Job: join two neighbouring coils of a servo motor's winding in series, at the rear end of the stator.

Interfaces, with the first coil's centre line as x and the motor's axis as origin:
- each coil has a flat copper tail, 1.4 mm thick along x and 8 mm wide, centred at x = 84.8, y = 13.3;
- the second coil is the same, turned by 30°;
- the tails end 22.5 mm behind the iron; the coil noses end at 18.8.

It carries 52 A continuous and 130 A in peaks, is brazed on and then potted in resin that reaches radius 92. The need is 12,000 a year, on a press that makes one piece a stroke.

A flat copper arc joins two tails at the same radius without a bend, and copper brazes well to copper. At 12,000 a year a compound die pays: one stroke cuts outline and slots, so their spacing always fits the tails. Tumbling takes off the burrs.

The arc is 9.5 mm wide, from radius 80.5 to 90, and 1.5 mm thick. That is 14 mm² against the wire's 11.2, so the link runs cooler than the coil at 52 / 14.25 = 3.6 A/mm².

Each end forms an ear with a slot of 1.6 × 8.2 mm. The 0.1 mm of play all round lets the link drop over both tails and draws the braze in, and 3.2 mm of metal beside the slot takes the current. Set 20.5 mm behind the iron, it clears the coil noses and lets the tails stand 0.5 mm through.

CAD program (CadQuery, mm):

```python
"""Coil link."""

from math import asin, cos, degrees, radians, sin
import cadquery as cq

SLOTS = 12
SLOT_STEP = 360 / SLOTS
TOOTH_W = 17
FILM = 0.5
WIRE_W, WIRE_T, TURNS = 8, 1.4, 10  # 0.027 ohm a phase, and 1.35 N m an ampere with warm magnets
WIRE_PITCH = 1.8
COIL_FROM = 67
COIL_PLAY = 0.3
COIL_R = TOOTH_W / 2 + FILM + COIL_PLAY + WIRE_W / 2  # centre line of a coil's nose
COIL_RISE = (TURNS - 0.5) * WIRE_PITCH
LINK_T = 1.5
LINK_PLAY = 0.1
LINK_RIM = 3.2
LINK_BAND = (80.5, 90)
OUTER_END = (COIL_FROM + COIL_RISE + WIRE_T / 2, COIL_R)


def polar(radius, angle):
    return radius * cos(radians(angle)), radius * sin(radians(angle))


def link_outline(band, tail, teeth, thickness):
    """A copper arc with a slotted ear over the tail of each of the teeth that it joins."""
    (inner, outer), (x, y) = band, tail
    reach = WIRE_T / 2 + LINK_PLAY + LINK_RIM
    middle = (inner + outer) / 2
    start = degrees(asin(y / middle))
    end = start + teeth[-1] * SLOT_STEP
    low, high = min(x - reach, middle - 1), max(x + reach, middle - 1)
    body = (
        cq.Workplane("XY")
        .moveTo(*polar(outer, start))
        .threePointArc(polar(outer, (start + end) / 2), polar(outer, end))
        .tangentArcPoint(polar(inner, end), relative=False)
        .threePointArc(polar(inner, (start + end) / 2), polar(inner, start))
        .tangentArcPoint(polar(outer, start), relative=False)
        .close()
        .extrude(thickness)
    )
    ear = (
        cq.Workplane("XY")
        .center((low + high) / 2, y)
        .rect(high - low, WIRE_W + 2 * (LINK_PLAY + LINK_RIM))
        .extrude(thickness)
        .edges("|Z")
        .fillet(2)
    )
    slot = (
        cq.Workplane("XY")
        .center(x, y)
        .rect(WIRE_T + 2 * LINK_PLAY, WIRE_W + 2 * LINK_PLAY)
        .extrude(thickness)
    )
    for tooth in teeth:
        angle = tooth * SLOT_STEP
        body = body.union(ear.rotate((0, 0, 0), (0, 0, 1), angle))
        body = body.cut(slot.rotate((0, 0, 0), (0, 0, 1), angle))
    return body


link = link_outline(LINK_BAND, OUTER_END, (0, 1), LINK_T)

result = link
```
